A 3.3 kg battery, 250 × 116 × 70 mm with 5 mm edge radii at its inner end, slides endways into a robot's hull and needs a floor to run on and a stop to end against. Measured from the battery's inner end, two cross members 8 mm wide stand under the tray at 57 and 193 mm, each with M4 threads 28 mm either side of the centre line, and the hull's wall with the loading opening begins at 284 mm. The hull's floor is 33 mm below the battery. If the robot rolls onto its side, the stop carries the battery's 32 N; 40 trays are needed a year, for a dry interior.

One strip of 3 mm 5052-H32 does both jobs. It is laser-cut 72 mm wide and bent twice, in opposite directions.

The inner end turns up 18.5 mm as the stop. Its inside bend radius of 4 mm is smaller than the battery's 5 mm edge, so the battery meets the flat of the lip and not the bend. With 32 N at the lip's top, the stress is 32 × 18.5 / 108 = 5.5 MPa at the bend. It is highest in the floor beside the end window, where two strips of 16 mm carry the same load: 32 × 20 / 48 = 13 MPa, which leaves plenty for knocks.

The outer end turns down. That puts a smooth 7 mm radius where the battery enters, in place of a cut edge, and ends 3.5 mm short of the hull's wall.

Countersunk M4 screws keep the running surface clear. Three windows, 40 mm wide, save weight; the webs between them lie over the cross members.

CAD program (OpenSCAD, mm):

```openscad
// Battery tray. The origin lies midway along it, on the running surface; y points to the stop, and the battery's inner end rests at y = 138.75.

$fn = 96;
eps = 0.01;

CLEARANCE = 4.5;  // ISO 273, medium, for M4
SUNK_HEAD = 2.24;  // ISO 10642: head diameter over thread diameter

BEND_R = 4;
BATTERY = [250, 116, 70];
TRAY = 3;
TRAY_WIDTH = 72;
TRAY_MOUTH = -154;
TRAY_LIP = 20;
STRAP_X = 68;
TRAY_STOP = (BATTERY[0] + TRAY) / 2;
TRAY_SCREW_M = 4;
TRAY_SCREW_X = 28;

function about(half, middle = 0) = [middle - half, middle + half];

function arc(centre, r, from, to, steps = $fn / 4) =
    [for (i = [0 : steps]) let (a = from + (to - from) * i / steps)
        centre + r * [cos(a), sin(a)]];

// A block between the given limits; radius rounds the corners that run along z.
module block(x, y, z, radius) {
    translate([0, 0, z[0]])
        linear_extrude(z[1] - z[0])
            offset(r = radius)
                translate([x[0] + radius, y[0] + radius])
                    square([x[1] - x[0] - 2 * radius, y[1] - y[0] - 2 * radius]);
}

// A countersunk hole, down from the running surface.
module pass_hole(m, grip) {
    hole = CLEARANCE / 2;
    head = SUNK_HEAD * m / 2;
    translate([0, 0, -grip - eps])
        cylinder(r = hole, h = grip + 2 * eps);
    translate([0, 0, hole - head])
        cylinder(r1 = hole, r2 = head + eps, h = head - hole + eps);
}

// The section of the bent sheet: the lip rises at the stop and drops at the mouth.
module tray_section() {
    half = (TRAY_STOP - TRAY_MOUTH) / 2;
    z = -TRAY / 2;
    outer = half + TRAY / 2;
    inner = half - TRAY / 2;
    outer_r = BEND_R + TRAY;
    stop_bend = [inner - BEND_R, BEND_R];
    mouth_bend = [BEND_R - inner, -TRAY - BEND_R];
    polygon(concat(
        [[outer, z + TRAY_LIP]],
        arc(stop_bend, outer_r, 0, -90),
        arc(mouth_bend, BEND_R, 90, 180),
        [[-inner, z - TRAY_LIP], [-outer, z - TRAY_LIP]],
        arc(mouth_bend, outer_r, 180, 90),
        arc(stop_bend, BEND_R, -90, 0),
        [[inner, z + TRAY_LIP]]
    ));
}

module tray() {
    difference() {
        rotate([90, 0, 90])
            linear_extrude(TRAY_WIDTH, center = true)
                tray_section();
        for (window = [[-124, -64], [-46, 73], [90, 124]])
            block(about(TRAY_WIDTH / 2 - 16), window, [-TRAY - eps, eps], 8);
        for (x = about(TRAY_SCREW_X), y = about(STRAP_X, -(TRAY_STOP + TRAY_MOUTH) / 2))
            translate([x, y, 0])
                pass_hole(TRAY_SCREW_M, TRAY);
    }
}

tray();
```
